A delivery robot's hub motor hangs on one end of its fixed shaft. Design the piece that holds this shaft down on the wheel's arm.

Take the arm's flat top under the shaft as datum, x along the arm and y along the shaft. The arm is 40 mm wide. The shaft is 16 mm across with two flats 14 mm apart; the lower flat lies on the arm, and the shaft runs right across it. The motor's lead comes out of the shaft's end. The arm has four M6 threads at x ±15, y ±11, and two 4 mm dowels at x ±15, y 0, that stand 5 mm proud.

A spring begins 32 mm behind the shaft's axis, and the wheel 5.5 mm beyond the arm's edge. The motor twists the shaft with up to 18 N m, and a knock tilts it with 29 N m. The wheel must keep its aim after refitting. 1,200 a year, two per robot, used indoors.

I make a solid bridge, 44 × 40 × 27 mm, milled from 6061-T6 flat bar, slot side first.

The slot is 13.5 mm high for a shaft of 14 mm over its flats. The clamp therefore stands 0.5 mm off the arm, and the screws press on the shaft instead of closing the joint. The flats take the motor's torque. The slot runs the full 40 mm width, which resists the tilt and leaves the shaft's end open for the lead.

Above the slot 13.5 mm of metal remains. With four M6 screws at 6 kN each, it bends with 12,000 × 13/(40 × 13.5²/6), about 130 MPa, roughly half of what the alloy yields at.

The slot is 16.1 mm wide, so the shaft can turn aside by only about 0.1 mm over 40 mm. Two holes reamed to 4.02 mm drop over the arm's dowels and bring the slot back to the same line each time.

The model, in CadQuery:

```python
"""Axle clamp. Its underside lies at z = 0, which is 0.5 mm above the arm's top."""

import cadquery as cq

AXLE_D = 16
AXLE_FLATS = 14
ARM_W = 40
CLAMP_L, CLAMP_T, CLAMP_GAP, CLAMP_SCREWS, CLAMP_CORNER = 44, 27, 0.5, (30, 22), 4
DOWEL_HOLE = 4.02
DOWEL_DEEP = 8
DOWEL_DRILL = 11
CLAMP_DOWELS = [(15, 0), (-15, 0)]
CLEAR = {2: 2.4, 3: 3.4, 4: 4.5, 5: 5.5, 6: 6.6}  # clearance holes, ISO 273 medium
BASE = (True, True, False)


def dowel_holes(centres, d):
    """Reamed from the face at z = 0."""
    reamed = cq.Workplane("XY").pushPoints(centres).circle(d / 2).extrude(DOWEL_DEEP)
    drilled = cq.Workplane("XY").pushPoints(centres).circle(round(d - 0.2, 1) / 2).extrude(DOWEL_DRILL)
    return reamed.union(drilled)


CLAMP_SLOT_W, CLAMP_SLOT_H = AXLE_D + 0.1, AXLE_FLATS - CLAMP_GAP

clamp = (
    cq.Workplane("XY")
    .box(CLAMP_L, ARM_W, CLAMP_T, centered=BASE)
    .edges("|Z")
    .fillet(CLAMP_CORNER)
    .faces(">Z")
    .workplane(origin=(0, 0, CLAMP_T))
    .rect(*CLAMP_SCREWS, forConstruction=True)
    .vertices()
    .hole(CLEAR[6])
    .cut(cq.Workplane("XY").box(CLAMP_SLOT_W, ARM_W, CLAMP_SLOT_H, centered=BASE))  # takes the flatted shaft of a 6.5 inch hub motor
    .cut(dowel_holes(CLAMP_DOWELS, DOWEL_HOLE))
)

result = clamp
```
